- Fixed index plate for a valve lever: it latches the lever every 10° over 90° and stops it at both ends.
- Datum: stem axis and top of the body's pad; the lever starts at 0° and swings clockwise.
- Pad: 90 mm round with flats 35 mm either side, at 0° and 180°; four 10.1 mm holes on a 70 mm circle, of which the plate uses those at 45° and 225°; a 55.2 mm recess in the middle, 4 mm deep; a keyway 3.1 mm wide and 5.5 mm deep at the 0° flat.
- Sleeves, 10 × 15 mm, start 9.8 mm below the datum; M8 cap screws pass through them.
- Stem: 22 mm across.
- Pawl: six teeth, 3.2 mm wide, 10° apart and centred on the lever's arm, dropping from above to height 6 at radii 36 to 45 mm; its underside is at height 11, from 30.5 mm outward.
- Lever's stop dogs, opposite its arm: radii 28.5 to 33.5, 17.6 mm wide, foot at 4.5; and beyond radius 37.5, 7.1 mm wide, foot at 1.
- Lever's walls pass at height 13.5.
- Loads: 90 Nm on the stops, 35 Nm on the teeth.
- 5,000 a year.

Ten positions for a six-toothed pawl need 10 + 5 = 15 notches. They are 3.4 mm wide, which leaves 0.2 mm of play, with 5° flanks that hold under load and 0.6 mm chamfers that guide the teeth in.

PA6-GF30 gives the teeth strength, and moulding makes every notch at once. All notches and tracks open upward, so the tool needs no slides.

The plate is 13 mm thick, which clears the lever's walls by 0.5 mm. A rear groove, from radius 27 to 34 and 9 mm deep, takes the inner dog; the outer dog runs in an open track beyond radius 37. Their ends are the stops.

The sleeves carry the stops' load to the pad. The dogs push on one side only, about 36 mm from the axis: 90 Nm / 36 mm = 2,500 N, or 1,250 N on each sleeve. The torque adds 90 Nm / (2 × 35 mm) = 1,290 N each. On the sleeve nearer the stop the two meet at 45° and make 2,350 N, which is 45 MPa over 10 × 5.2 mm of the plate; moist PA6-GF30 stands about 100 MPa. The sleeves are 0.2 mm shorter than plate and pad together under the screw heads, which limits the squeeze on the plastic. A key and a skirt on the pad's flat locate the plate.

The underside is cored between four ribs to keep the walls even.

The part in FreeCAD (millimetres):

```python
"""Notched plate."""

import FreeCAD as App
import Part
from FreeCAD import Vector
from math import asin, copysign, cos, degrees, hypot, radians, sin, tan

DRAFT, CORE_DRAFT = 1, 0.6
PLAY = 0.2
SLOPE = tan(radians(CORE_DRAFT))
FACE_TO_FACE = 70  # ISO 5752 series 25
PAD_T = 10
SKIN = 3.5
PAD_D = 90
PAD_CIRCLE = 70
SPIGOT_D = 55
PAD_KEY_W, PAD_KEY_H = 3, 5.5  # notch for the plate's key
PLATE_T, PLATE_HOLE, CROWN_R, TRACK_R, HEAD_D = 13, 24, 28, 37, 14
RIM_GROOVE, GROOVE_END = (27, 34), 9  # radii of the rear groove, and how far it runs past the axes
GROOVE_DEPTH, GROOVE_R = 9, 1
TEETH_H, TEETH_R, TEETH_ARC, ROOT_TOP, ROOT_FOOT = 10.5, 42, 150, 34.5, 39.5
TRAVEL, STEP, NOTCH_W, NOTCH_H = 90, 10, 3.4, 8.5
FLANK, ENTRY, ROOT_R, STOP_R = 5, 0.6, 0.8, 3  # self-locking flanks, their chamfers, and the root radii of teeth and end stops
INNER_CORE, OUTER_CORE, PLATE_RIB = (16, 23.5, 0, 9.5), (27, 33.5, 0, 7.5), 2.5  # radii, mouth and floor of the pockets between four ribs underneath
LUG_CORE_R, LUG_CORES = 39, [(3.5, 58, 77, 9.5), (5, 31, 36, 1.5)]  # width, end angles and depth of the slots in each lug
DOME_R = 54
DOG_W = 7.5
DOG_PLAY = 0.5
PAWL_TEETH = 6
BITE = 4.5
WASHER = (8.4, 16, 1.6)
SLEEVE = (8.2, 10, 15)  # dowels the plate to the pad, and limits how far its screw squeezes them
SLEEVE_HOLE = SLEEVE[1] + PLAY / 2  # the pad's four holes take a sleeve, or an M8 bolt with the coarse play of ISO 273
UNDER_PAD = WASHER[1] * SLOPE - PAD_T
HEAD_Z = UNDER_PAD + SLEEVE[2] + PLAY
ORIGIN, AXIS = Vector(0, 0, 0), Vector(0, 0, 1)


def polar(radius, angle, z=0):
    """Point at a radius and an angle in degrees."""
    return Vector(radius * cos(radians(angle)), radius * sin(radians(angle)), z)


def cone(bottom, top, height, z=0, radius=0, angle=180):
    """Upright cone, from its radii, with its seam facing outwards at the angle."""
    return Part.makeCone(bottom, top, height, Vector(radius, 0, z)).rotated(ORIGIN, AXIS, angle)


def block(length, width, height, draft, x=0, y=0, z=0):
    """Drafted block on a centred base, which hangs down if its height is negative."""
    lean = abs(height) * tan(radians(draft))
    a, b = length / 2, width / 2
    wedge = Part.makeWedge(-a, 0, -b, lean - b, lean - a, a, abs(height), b, b - lean, a - lean)
    return wedge.rotated(ORIGIN, Vector(1, 0, 0), copysign(90, height)).translated(Vector(x, y, z))


def arc(start, middle, end):
    """Edge through three points."""
    return Part.Arc(start, middle, end).toShape()


def line(start, end):
    """Straight edge."""
    return Part.LineSegment(start, end).toShape()


def trough(inner, outer, mouth, floor):
    """Section of a drafted ring pocket."""
    lean = (floor - mouth) * tan(radians(DRAFT))
    return [(inner, mouth), (outer, mouth), (outer - lean, floor), (inner + lean, floor)]


def ring(section):
    """Drafted ring pocket."""
    points = [Vector(x, 0, z) for x, z in trough(*section)]
    return Part.Face(Part.makePolygon(points + points[:1])).revolve(ORIGIN, AXIS, 360)


def arc_slot(width, start, end, z=0):
    """Outline of a slot along the lugs' core radius."""
    inner, outer, middle = LUG_CORE_R - width / 2, LUG_CORE_R + width / 2, (start + end) / 2
    tip0 = polar(LUG_CORE_R, start, z) + polar(width / 2, start - 90)
    tip1 = polar(LUG_CORE_R, end, z) + polar(width / 2, end + 90)
    return Part.Wire([
        arc(polar(inner, start, z), polar(inner, middle, z), polar(inner, end, z)),
        arc(polar(inner, end, z), tip1, polar(outer, end, z)),
        arc(polar(outer, end, z), polar(outer, middle, z), polar(outer, start, z)),
        arc(polar(outer, start, z), tip0, polar(inner, start, z)),
    ])


def sector_outline(inner, outer, end, corner, middle, spread, z):
    """Outline of a ring sector with round corners, which runs past its end rays."""
    near, far = inner + corner, outer - corner  # radii of the corners' centres
    sides = []
    for side in (1, -1):
        normal = middle + side * (spread + 90)
        near_angle = middle + side * (spread + degrees(asin((end - corner) / near)))
        far_angle = middle + side * (spread + degrees(asin((end - corner) / far)))
        near_centre, far_centre = polar(near, near_angle, z), polar(far, far_angle, z)
        sides.append([
            polar(inner, near_angle, z),
            near_centre + polar(corner, (near_angle + side * 180 + normal) / 2),
            near_centre + polar(corner, normal),
            far_centre + polar(corner, normal),
            far_centre + polar(corner, (far_angle + normal) / 2),
            polar(outer, far_angle, z),
        ])
    a, b = sides
    return Part.Wire([
        arc(a[0], a[1], a[2]),
        line(a[2], a[3]),
        arc(a[3], a[4], a[5]),
        arc(a[5], polar(outer, middle, z), b[5]),
        arc(b[5], b[4], b[3]),
        line(b[3], b[2]),
        arc(b[2], b[1], b[0]),
        arc(b[0], polar(inner, middle, z), a[0]),
    ])


def sector(inner, outer, end, corner, middle, spread, mouth, floor, draft):
    """Drafted ring sector, which narrows from its mouth to its floor."""
    lean = abs(floor - mouth) * tan(radians(draft))
    return Part.makeLoft([
        sector_outline(inner, outer, end, corner, middle, spread, mouth),
        sector_outline(inner + lean, outer - lean, end - lean, corner - lean, middle, spread, floor),
    ], True, True)


def notches(length, width, depth, draft):
    """Drafted blocks at all the notches."""
    notch = block(length, width, -depth, draft, TEETH_R, 0, TEETH_H)
    first = STEP * (PAWL_TEETH - 1) / 2
    return [notch.rotated(ORIGIN, AXIS, first - STEP * i) for i in range(TEETH_ARC // STEP)]


screws = (45, 225)

# crown and the two screw lugs
lean = PLATE_T * tan(radians(DRAFT))
plate = cone(PAD_D / 2, PAD_D / 2 - lean, PLATE_T, angle=-TRAVEL / 2)
plate = plate.cut(sector(CROWN_R, DOME_R, 0, 4, -TRAVEL / 2, TEETH_ARC / 2, 0, PLATE_T, -DRAFT))
top = max(plate.Faces, key=lambda f: f.CenterOfMass.z)
plate = plate.makeFillet(1, top.Edges)

plate = plate.fuse(cone(TEETH_R + PLAY, TEETH_R, TEETH_H)).removeSplitter()
plate = plate.cut(notches(2 * (TEETH_R - ROOT_TOP + 1), NOTCH_W, NOTCH_H, FLANK))
plate = plate.fuse(cone(ROOT_FOOT, ROOT_TOP, TEETH_H)).removeSplitter()
roots = [
    e
    for e in plate.Edges
    if e.BoundBox.ZLength > BITE and hypot(e.CenterOfMass.x, e.CenterOfMass.y) < ROOT_FOOT
]
plate = plate.makeFillet(ROOT_R, roots)
# their mouths are chamfered
plate = plate.cut(notches(2 * (TEETH_R - ROOT_TOP), NOTCH_W + 2 * ENTRY, 2 * ENTRY, 45))

# the track and the groove in which the handle's two stop dogs run
for inner, outer, end, depth, corner in (
    (TRACK_R, DOME_R, (DOG_W + PLAY) / 2, PLATE_T, STOP_R),
    (*RIM_GROOVE, GROOVE_END, GROOVE_DEPTH, GROOVE_R + DOG_PLAY),
):
    plate = plate.cut(sector(inner, outer, end, corner, 135, 45, PLATE_T, PLATE_T - depth, DRAFT))

# the skirt lies on a flat of the pad
flat = FACE_TO_FACE / 2 + PLAY / 2
lean = PAD_T * tan(radians(DRAFT))
skirt = block(PAD_D, PAD_D / 2, -PAD_T, DRAFT, flat + PAD_D / 2)
skirt = skirt.common(cone(PAD_D / 2 - lean, PAD_D / 2, PAD_T, -PAD_T))
plate = plate.fuse(skirt).removeSplitter()

# coring
clear = GROOVE_END + SKIN - PAD_D / 2
core = ring(OUTER_CORE).cut(  # the outer ring stays clear of the rear groove
    block(PAD_D, PAD_D, PLATE_T, -DRAFT, clear, -clear)
)
pockets = [ring(INNER_CORE)]
for width, start, end, depth in LUG_CORES:  # the lugs are slotted along the thrust of the stops
    floor_width = width - 2 * depth * tan(radians(DRAFT))
    for angles in ((start, end), (270 - end, 270 - start)):
        pockets.append(
            Part.makeLoft([arc_slot(width, *angles), arc_slot(floor_width, *angles, z=depth)], True, True)
        )
# so is the skirt
x, y = (FACE_TO_FACE + PAD_D) / 4 - 0.5, (28 - 3.5) / 2
sections = []
for r, z in ((3.5 / 2, -PAD_T), (3.5 / 2 - (PAD_T - 2) * tan(radians(DRAFT)), -2)):
    sections.append(Part.Wire([
        line(Vector(x + r, -y, z), Vector(x + r, y, z)),
        arc(Vector(x + r, y, z), Vector(x, y + r, z), Vector(x - r, y, z)),
        line(Vector(x - r, y, z), Vector(x - r, -y, z)),
        arc(Vector(x - r, -y, z), Vector(x, -y - r, z), Vector(x + r, -y, z)),
    ]))
pockets.append(Part.makeLoft(sections, True, True))
core = core.multiFuse(pockets)
for angle in screws:
    core = core.cut(cone(HEAD_D / 2 + 2, HEAD_D / 2 + 2.3, PLATE_T, 0, PAD_CIRCLE / 2, angle))
# ribs leave the plate solid along both axes
rib = block(PAD_D / 2, PLATE_RIB, PAD_T + PLATE_T, -DRAFT, CROWN_R, 0, -PAD_T)
core = core.cut([rib.rotated(ORIGIN, AXIS, angle) for angle in (0, 90, 180, 270)])
plate = plate.cut(core)

# key
key_l = (FACE_TO_FACE - SPIGOT_D) / 2
plate = plate.fuse(
    block(key_l, PAD_KEY_W, PLAY - PAD_KEY_H, DRAFT, FACE_TO_FACE / 2 + 1 - key_l / 2)
).removeSplitter()

plate = plate.cut(cone(PLATE_HOLE / 2, PLATE_HOLE / 2 + PLAY, PLATE_T))
for angle in screws:
    plate = plate.cut(
        cone(HEAD_D / 2 - PLAY, HEAD_D / 2, PLATE_T - HEAD_Z, HEAD_Z, PAD_CIRCLE / 2, angle)
    )
    plate = plate.cut(Part.makeCylinder(SLEEVE_HOLE / 2, 2 * HEAD_Z, polar(PAD_CIRCLE / 2, angle)))

result = plate.removeSplitter()
Part.show(result)
```
